- Purpose: stiffen the bolted top flange of a hammer's steel box against the box's wall.
- Two of these stand at the front and one on each side. One design should serve all four.
- Flange: 25 mm thick. It overhangs the wall by 53 mm at the front and 70 mm at the sides. The wall is 12 mm plate and runs down more than a metre. Its top edge is welded to the flange's underside from outside, before the ribs go on.
- Front bolts: M20, 25 mm from the wall, at 66 and 198 mm from the middle. Their nuts, 30 mm across flats, lie under the flange and need a spanner.
- Side bolts: 43 mm from the wall, 150 mm apart.
- Load: up to 31 kN of pull per bolt, with hammering.
- 160 a year, welded in place and exposed to falling rock.

A flat plate on edge is the cheapest stiffener, and at four per box it should need nothing after the laser. I cut it from 15 mm S355, which fits between the front nuts.

It is 42 mm wide under the flange. That covers the front bolt line and stays inside both overhangs, so one shape serves all four places.

Down the wall it runs 205 mm. At the front each rib takes about two bolts, 62 kN at 25 mm, or 1.5 kNm. The clipped corner leaves 190 mm of root on the wall, with a modulus of 15 x 190² / 6 = 90,000 mm3, so the bending there is about 17 MPa.

The edge is straight for the first 30 mm and then tapers to 10 mm. The rib loses stiffness gradually, and only a 10 mm step is left where it ends on the 12 mm wall.

The inner corner is clipped by 15 x 15 mm, in the same laser cut. A square corner would land on the weld between wall and flange, and the rib couldn't seat on both. Under the flange the rib still bears from 15 to 42 mm out, and the front bolt line lies within that.

CAD program (CadQuery, mm):

```python
"""Short rib. x runs out from the wall, and y down it from the flange's underside."""

import cadquery as cq

BOX_RIB_T = 15
BOX_RIB_W = 42
BOX_RIB_SNIPE = 15  # clears the weld between wall and flange
SHORT_RIB = (-35, 205)

length = SHORT_RIB[1]

result = (
    cq.Workplane("XY")
    .polyline([
        (BOX_RIB_SNIPE, 0),
        (0, BOX_RIB_SNIPE),
        (0, length),
        (10, length),
        (BOX_RIB_W, 30),
        (BOX_RIB_W, 0),
    ])
    .close()
    .extrude(BOX_RIB_T)
)
```
